- Backs the touch-sensitive edges on a floor robot's nose: one bar behind the plastic bumper, one at toe height. 600 a year for 300 robots.
- Datum: the midpoint between the front edges of two upright steel struts; x forward, y across. The struts are 10 thick, centred at y ±245, and the bars are welded to them.
- The bumper's inner face is a smooth curve: x 45 at the middle, 26 at the struts, about 6 at y ±308. The upper bar must back it closely.
- At toe height a rubber edge of the same curve clips on. It grips 10 deep and fits a bar 8 thick.
- Worst load: the robot pushes against a post with 1520 N, anywhere along the bar.
- Wet, gritty floor; the frame is painted after welding.

The push is horizontal, so the bar lies flat and puts its width in the way of the load. It is laser-cut from 8 mm S235, the thickness that the rubber edge grips, and the cut gives the nose's curve without bending.

It is 35 mm wide, about 616 mm long, and follows the bumper about 1.5 mm behind its inner face. Between the struts, 1520 N × 490/4 = 186 N m on a section modulus of 1633 mm³ gives 114 MPa.

Two slots 10.4 mm wide, open to the rear, slip over the struts and locate the bar for welding. They leave about 23 mm of width. A push at the bar's very end acts 58 mm outside the slot: 88 N m on 700 mm³, or 126 MPa, still well under 235. One blank serves both heights.

CAD program (build123d, mm):

```python
"""Bumper bar. Forward is -x here, and the struts' front edges, the brief's datum, lie at x -610."""

import math
from build123d import *

def steps(a, b, n):
    return [a + (b - a) * k / n for k in range(n + 1)]


def about(size, middle=0):
    return middle - size / 2, middle + size / 2


SIDES = (1, -1)
HALF_L, HALF_W = 659, 481
WAIST, CROWN = 730, 420  # heights
FULL_FRONT, FULL_REAR, FULL_SIDE, FULL_TOP = 5, 7.8, 5, 5  # 2 would be an ellipse
BOW = 0.34  # share of a plain ellipse, which crowns sides, ends and top
RAIL = (50, 4, 6)
RAIL_Y = 215
PLATE = 10  # thickness of the struts
BAR = (35, 8, 310)
BAR_INSET = 5.5
STRUT_X = -610
CUT = Mode.SUBTRACT


def block(xs, ys, zs, r=0, mode=Mode.ADD, plane=Plane.XY):
    """A box between limits, its upright edges rounded by r."""
    with BuildSketch(plane.offset(zs[0])) as plan:
        with Locations((sum(xs) / 2, sum(ys) / 2)):
            RectangleRounded(xs[1] - xs[0], ys[1] - ys[0], r) if r else Rectangle(xs[1] - xs[0], ys[1] - ys[0])
    extrude(plan.sketch, zs[1] - zs[0], dir=plane.z_dir, mode=mode)


def level(x, y, z):
    """1 on the skin, less inside it."""
    u, v = abs(x) / HALF_L, abs(y) / HALF_W
    plan = (1 - BOW) * (u ** (FULL_REAR if x > 0 else FULL_FRONT) + v**FULL_SIDE) + BOW * (u * u + v * v)
    return plan + (max(z - WAIST, 0) / CROWN) ** FULL_TOP


def hit(start, way):
    """Where a ray from inside meets the skin."""
    near, far = 0, 1000 / math.hypot(*way)
    for _ in range(36):
        mid = (near + far) / 2
        near, far = (mid, far) if level(*(s + w * mid for s, w in zip(start, way))) < 1 else (near, mid)
    return Vector(*(s + w * near for s, w in zip(start, way)))


def normal(p):
    x, y, z = p
    return Vector(level(x + 0.1, y, z) - level(x - 0.1, y, z), level(x, y + 0.1, z) - level(x, y - 0.1, z), level(x, y, z + 0.1) - level(x, y, z - 0.1)).normalized()


def out(p, by):
    return p + normal(p) * by


def nose(y, z):
    return hit((0, y, z), (-1, 0, 0))


def nose_band(front, rear, half, zs, mode=Mode.ADD):
    """Between two copies of the nose's curve, which lie so far behind the front of the upper bumper bar."""
    curve = [out(nose(y, 0), -BAR_INSET) for y in steps(-half, half, 16)]
    with BuildSketch() as band:
        with BuildLine():
            ends = [Spline(*[(p.X + shift, p.Y) for p in curve]) for shift in (front, rear)]
            Line(ends[0] @ 0, ends[1] @ 0)
            Line(ends[0] @ 1, ends[1] @ 1)
        make_face()
    extrude(Plane.XY.offset(zs[0]) * band.sketch, zs[1] - zs[0], dir=(0, 0, 1), mode=mode)


OUTER_SPAN = 2 * RAIL_Y + RAIL[0]

with BuildPart() as bar:
    nose_band(0, BAR[0], BAR[2], (0, BAR[1]))
    for s in SIDES:
        block((STRUT_X, 0), about(PLATE + 0.4, s * (OUTER_SPAN + PLATE) / 2), (0, BAR[1]), mode=CUT)

result = bar.part
```
